This bracket holds a drone's 12 g camera by its tilt motor and hangs on the roll motor behind. Datum in mm: z along the tilt axis, outward, with z 0 lying 0.5 outside the camera's side; y aft, x down.

1. Camera: z -0.5 to -27.1. It sweeps 11.7 behind the axis.
2. Tilt motor: 15 diameter, z -0.5 to 6. Its outer face takes two M1.6 screws at x ±3.7.
3. Roll motor: flange 11 diameter, facing forward at y 18.5, centred on z -13.8. Two M1.6 screws, 3.7 to each side along z.
4. Cables run from the tilt motor's 4 hollow shaft to the roll motor's.
5. A bearing cheek joins at z -27.6 with two 1.7 screws, x ±6, y 16.
6. A glued trim cap, 13.1 across, covers the tilt motor's screws.

It must be stiff against rotor shake. Dry use; 30,000 a year.

The weight is only 0.1 N, so stiffness and cable room decide the shape. Moulded ABS does it in one light piece.

A cup with a 10.2 mm outer radius surrounds the tilt motor. Its 1.2 mm floor lies at z 6 and takes the motor's screws. Outside, a 13.2 mm recess receives the trim cap, and a 4 mm wide slot in the floor leads the cables out from the hollow shaft beneath it.

From the cup a flat tongue, about 2 mm thick, runs behind the camera to the far side. A shallow round seat in it locates the roll motor's flange, with a 4 mm hole for the cables. A bare tongue would bend easily, so a 3.7 mm rod runs along each edge. The rods also take the cheek's screws in their far ends. They leave about 3 mm to the sweeping camera.

CAD program (FreeCAD, mm):

```python
"""Gimbal bracket. The roll yoke; two rods along its tongue take the idler cheek's screws."""

import math
import FreeCAD as App
import Part
from FreeCAD import Vector

THIN = 1.2  # walls and floor of the cup
FINE_DRAFT = math.tan(math.radians(0.6))  # bosses, ribs, bores
LEAD_IN = 0.3
SMALL_SCREW = dict(boss=3.7, pilot=1.35, hole=2.0, head=3.6)
CAMERA_HALF = 13.3
GIMBAL_MOTOR = dict(d=15, h=6.5, flange=11, bore=4, screws=3.7)  # two M1.6 on each face
CUP_R, CUP_H, CUP_GAP, CAP_R, REACH = 10.2, 8.7, 0.5, 6.6, 18.5
CUP_FLOOR = GIMBAL_MOTOR["h"] - CUP_GAP
RIM = CAMERA_HALF + CUP_GAP
TIE, TONGUE = (6, 16), 1.9  # the bracket's two edge rods and the web between them


def pair(x, y):
    return [(x, y), (-x, y)]


def oblong(width, length, radius=0, x=0, y=0):
    return [(x + i * width / 2, y + j * length / 2, radius) for i, j in ((1, -1), (1, 1), (-1, 1), (-1, -1))]


def corners(points):
    """Each point of an outline with the directions into it and out of it."""
    for before, here, after in zip(points[-1:] + points[:-1], points, points[1:] + points[:1]):
        into = Vector(here[0] - before[0], here[1] - before[1], 0).normalize()
        out = Vector(after[0] - here[0], after[1] - here[1], 0).normalize()
        yield here, into, out


def shrunk(points, by, least=0.3):
    """An anticlockwise outline of (x, y, corner radius) moved inward; least: the smallest radius left."""
    moved = []
    for here, into, out in corners(points):
        mitre = Vector(-into.y - out.y, into.x + out.x, 0) * (by / (1 + into.dot(out)))
        radius = here[2] if len(here) > 2 else 0
        moved.append((here[0] + mitre.x, here[1] + mitre.y, radius and max(radius - by * math.copysign(1, into.cross(out).z), least)))
    return moved


def outline(points, z=0):
    """A wire of a polygon with rounded corners."""
    bends = []
    for here, into, out in corners(points):
        corner = Vector(here[0], here[1], z)
        radius = here[2] if len(here) > 2 else 0
        if radius:
            half = into.getAngle(out) / 2
            start = corner - into * (radius * math.tan(half))
            end = corner + out * (radius * math.tan(half))
            middle = corner + (out - into).normalize() * (radius / math.cos(half) - radius)
            bends.append((start, end, Part.Arc(start, middle, end).toShape()))
        else:
            bends.append((corner, corner, None))
    edges = []
    for (start, end, arc), following in zip(bends, bends[1:] + bends[:1]):
        if arc:
            edges.append(arc)
        edges.append(Part.LineSegment(end, following[0]).toShape())
    return Part.Wire(edges)


def stack(points, levels, least=0.3):
    """A drafted block: the outline at each (height, inset) of levels."""
    return Part.makeLoft([outline(shrunk(points, inset, least), height) for height, inset in levels], True, True)


def slab(points, start, end):
    return Part.Face(outline(points, start)).extrude(Vector(0, 0, end - start))


def rib(points, tip, root, draft=FINE_DRAFT):
    """A rib or slot that has this outline at its tip and widens toward its root."""
    return stack(points, [(tip, 0), (root, -abs(root - tip) * draft)])


def posts(spots, d, tip, root, draft=FINE_DRAFT):
    """Round bosses, or cored holes, that are d across at the tip and widen toward the root."""
    height = abs(root - tip)
    radii = (d / 2, d / 2 + height * draft)[:: 1 if root > tip else -1]
    cones = []
    for x, y in spots:
        cone = Part.makeCone(*radii, height, Vector(x, y, min(tip, root)))
        # the seam faces the web, so the outside of a boss stays one face
        cone.rotate(Vector(x, y, 0), Vector(0, 0, 1), 90 + math.copysign(45, x))
        cones.append(cone)
    return cones


def holes(spots, d, start, end, plane=App.Placement()):
    return [Part.makeCylinder(d / 2, end - start, Vector(x, y, start)).transformed(plane.toMatrix()) for x, y in spots]


def bores(spots, d, mouth, end, draft=0):
    """Holes with a lead-in chamfer at their mouth."""
    way = math.copysign(1, end - mouth)
    floor = d / 2 - abs(end - mouth) * draft
    profile = [(0, mouth), (d / 2 + LEAD_IN, mouth), (d / 2, mouth + way * LEAD_IN), (floor, end), (0, end), (0, mouth)]
    face = Part.Face(Part.makePolygon([Vector(r, 0, z) for r, z in profile]))
    pin = face.revolve(Vector(0, 0, 0), Vector(0, 0, 1), 360)
    return [pin.translated(Vector(x, y, 0)) for x, y in spots]


def pilots(spots, screw, mouth, end):
    """Cored holes in which a screw forms its thread."""
    return bores(spots, screw["pilot"] + 0.05, mouth, end, FINE_DRAFT)


def screw_bosses(part, spots, screw, tip, root, depth):
    part = part.fuse(posts(spots, screw["boss"], tip, root)).removeSplitter()
    return part.cut(pilots(spots, screw, tip, tip + math.copysign(depth, root - tip)))


def cheek_outline():
    back, half = REACH + 0.4, TIE[0] + 2.9
    return [(CUP_R, -CUP_R, CUP_R - 0.1), (CUP_R, 2, 20), (half, back, 2.8), (-half, back, 2.8), (-CUP_R, 2, 20), (-CUP_R, -CUP_R, CUP_R - 0.1)]


def cheek_hollow(floor):
    inside = CUP_R - THIN - 0.15
    return rib([(inside, -inside, inside - 0.1), (inside, 2, 20), (inside - 0.9, 12.8, 1), (TIE[0] - 2.9, 12.8, 1), (TIE[0] - 2.9, REACH - 2.4, 0.5), (2.9 - TIE[0], REACH - 2.4, 0.5), (2.9 - TIE[0], 12.8, 1), (0.9 - inside, 12.8, 1), (-inside, 2, 20), (-inside, -inside, inside - 0.1)], floor, -1)


def cheek(rim=0):
    """A shallow cup round a gimbal motor or bearing, open toward -z, with a recess for its cap. rim: the height of its open edge."""
    cup = stack(cheek_outline(), [(rim, 0), (CUP_H - 1, 0.14), (CUP_H, 1)])
    cup = cup.cut(cheek_hollow(CUP_FLOOR))
    cup = cup.cut(bores([(0, 0)], 2 * CAP_R, CUP_H, CUP_FLOOR + THIN))
    return cup.cut(posts(pair(*TIE), SMALL_SCREW["head"], rim + THIN, CUP_H + 1))


def tongue_plane():
    """The seat of the next motor's output flange; its normal points away from the bracket."""
    return App.Placement(Vector(0, REACH, -RIM), App.Rotation(Vector(0, 0, 1), Vector(1, 0, 0), Vector(0, 1, 0), "ZXY"))


def cable_way():
    """A slot in the cup's floor that leads the cables from the hollow shaft, under the cap's rim."""
    return slab(oblong(GIMBAL_MOTOR["bore"], 13.5, 1.6, 0, 6.75 - GIMBAL_MOTOR["bore"] / 2), CUP_FLOOR - 0.1, CUP_FLOOR + THIN + 0.3)


def bracket(tip, rim=0):
    """Carries one motor in its cup and hangs by its tongue on the motor before."""
    motor, seat = GIMBAL_MOTOR, tongue_plane()
    part = cheek(rim)
    part = part.fuse(rib([(TIE[0], REACH - TONGUE), (TIE[0], REACH + 0.08), (-TIE[0], REACH + 0.08), (-TIE[0], REACH - TONGUE)], tip, rim + 0.2))
    part = part.cut(holes(pair(motor["screws"], 0), 1.8, CUP_FLOOR, CUP_H))
    part = part.cut(cable_way())
    part = part.cut(holes([(0, 0)], motor["flange"] + 0.2, 0, 1, seat))
    part = part.cut(holes(pair(motor["screws"], 0), 1.8, -3, 0, seat))
    return part.cut(holes([(0, 0)], motor["bore"], -3, 0, seat))


yoke = bracket(-2 * RIM)
yoke = screw_bosses(yoke, pair(*TIE), SMALL_SCREW, -2 * RIM, 0.2, 8)

result = yoke
Part.show(result)
```
